We need a housing for two cable sockets on the forearm of a picking robot. It sits on a flat milled pad, about 102 mm along the arm and 76 mm across. The cable comes up through a 20 mm hole, midway across the pad; from the hole's middle the pad reaches 49 mm toward the elbow and 53 mm toward the wrist. Measured from there, four M3 threads, 7 mm deep, lie at ±28 mm both ways.

The sockets are M12 panel types with a 16 mm flange, 3 mm thick, and stand 10 mm high on the panel. Each has a 10 mm barrel and a lock nut 4 mm high and 18 mm across flats behind the panel. They must face away from the arm, side by side along it.

The arm swings fast beside hoses and bins, so the sockets' flanges need protection from knocks. The hall is dry and dusty. We build 150 robots a year.

At 150 a year a mould isn't worth its price, so the box is printed in PA12 powder and painted. Printing also gives the hollow underside and the sunk top in one piece.

The base is 96 x 72 mm, which stays on the pad. The box is 42 mm high, and its sides lean in by 4°. The top is sunk 8 mm, so a rim about 5 mm thick stands round the sockets and keeps knocks off their flanges; the sockets' noses stand 2 mm above it. The four screw holes cut into the rim and leave it only about 2 mm thick there, with a thin edge at its rounded top. A 3 mm floor remains between this recess and the hollow below, thin enough for a 10 mm barrel with its 4 mm nut.

The socket holes are 32 mm apart, which leaves room to turn 18 mm nuts. They are 12.4 mm wide, because 12 mm would leave an M12 barrel no play and the sockets would jam. Printing and paint make the holes tighter, so they are drilled to 12.4 mm after painting. The hollow is 84 x 42 mm, for nuts and cable. The four M3 screws stand outside it in deep counterbores, with their heads on 5 mm of material, so short screws do and no head sticks out.

The part in OpenSCAD (millimetres):

```openscad
// Connector box. The connector box on the forearm, with a guard rim round its sockets.

$fn = 96;
eps = 0.01;

M3_CLEAR = 3.4;
M3_SINK = 6.5;
COVER_LUG = 5;
HUB_SIZE = [100, 72, 42];

long = HUB_SIZE[0];
wide = HUB_SIZE[1];
high = HUB_SIZE[2];

corner = 18;
taper = 4;
rim_fillet = 2;
recess = 8;
cavity = high - 11;

HUB_SCREWS = [for (x = [-28, 28], y = [-28, 28]) [x, y]];
HUB_SOCKETS = [for (x = [-16, 16]) [x, 0]];

module rounded_rectangle(x, y, r) {
    offset(r) square([x - 2 * r, y - 2 * r], center = true);
}

// One tapered corner post, its top edge rounded
module corner_post() {
    fillet_z = high - rim_fillet;
    fillet_x = corner - fillet_z * tan(taper) - rim_fillet / cos(taper);
    steps = 24;
    rotate_extrude()
        polygon([
            [0, 0],
            [corner, 0],
            for (i = [0 : steps])
                let (a = taper + (90 - taper) * i / steps)
                    [fillet_x + rim_fillet * cos(a), fillet_z + rim_fillet * sin(a)],
            [0, high]
        ]);
}

module body() {
    hull()
        for (x = [-1, 1], y = [-1, 1])
            translate([x * ((long - 4) / 2 - corner), y * (wide / 2 - corner), 0])
                corner_post();
}

// Holes for the cover screws, counterbored from the top
module clearance() {
    for (spot = HUB_SCREWS) translate(spot) {
        translate([0, 0, -1]) cylinder(d = M3_CLEAR, h = high + 1 + eps);
        translate([0, 0, COVER_LUG]) cylinder(d = M3_SINK, h = high - COVER_LUG + eps);
    }
}

difference() {
    body();

    translate([0, 0, high - recess])
        linear_extrude(recess + eps)
            rounded_rectangle(long - 20, wide - 16, 11);

    translate([0, 0, -eps])
        linear_extrude(cavity + eps)
            rounded_rectangle(long - 16, 42, 12);

    clearance();

    // 0.4 of play for an M12 barrel; drilled to size after painting
    for (spot = HUB_SOCKETS)
        translate([spot[0], spot[1], high - recess - 4])
            cylinder(d = 12.4, h = 4 + eps);
}
```
